In the welded frame of a small transport robot, this member carries the deck's outer edge out from the main rail. Datum: the floor under the drive axle's middle; x is measured outward.

- Inner end: the rail's side face at x = 107, a steel tube 40 mm high with its top at z = 297.
- Outer end: the side panel's inner face at x = 227. The panel is screwed on later.
- A 20 mm square side rail butts against its flank, centred on x = 205.
- A 20 mm square post hangs beneath its outer end, with its top at z = 277. Its foot is free, so it gives no support.
- The deck plate lies on it at z = 297.
- Worst load: the deck's whole 50 kg (490 N) through the side rail on this one member.
- Dry indoor use, coated with the frame.
- 400 a year.

The gap from rail to panel is 120 mm, and between the deck and the post's top there are 20 mm of height. A square tube of 20 x 20 x 1.5 mm fills that exactly and matches the side rail and post, so the joints are flush. At each joint a wall or two of the butting tube meets the other's 3 mm corner rounding, not its flat; there the weld fills a gap of 0.4 to 3 mm.

The load acts 98 mm from the rail: 490 N x 98 mm = 48 N m. The tube's section modulus is about 580 mm³ with its rounded corners, so the stress is 82 MPa at the weld. S235 yields at 235, which leaves room for shocks.

It is sawn square at both ends, with no holes. The outer end stays open, so the tube can breathe during welding and drain before coating. The panel hides it afterwards.

The model, in CadQuery:

```python
"""Outrigger. The origin is the middle of its inner end, at x = 107 and z = 287 from the brief's datum; x runs outward."""

import cadquery as cq

FLANK_X = 229
FLANK_T = 2
TROUGH_X = 81
TUBE, TUBE_WALL = 20, 1.5
TOWER_T = 6
TOWER_X, FLANK_IN = TROUGH_X + TOWER_T, FLANK_X - FLANK_T
RAIL_X = TOWER_X + TUBE / 2
TUBE_R = 3

end = FLANK_IN - RAIL_X - TUBE / 2
bore = TUBE - 2 * TUBE_WALL

inside = cq.Workplane("YZ").rect(bore, bore).extrude(end).edges("|X").fillet(TUBE_R - TUBE_WALL)
result = cq.Workplane("YZ").rect(TUBE, TUBE).extrude(end).edges("|X").fillet(TUBE_R).cut(inside)
```
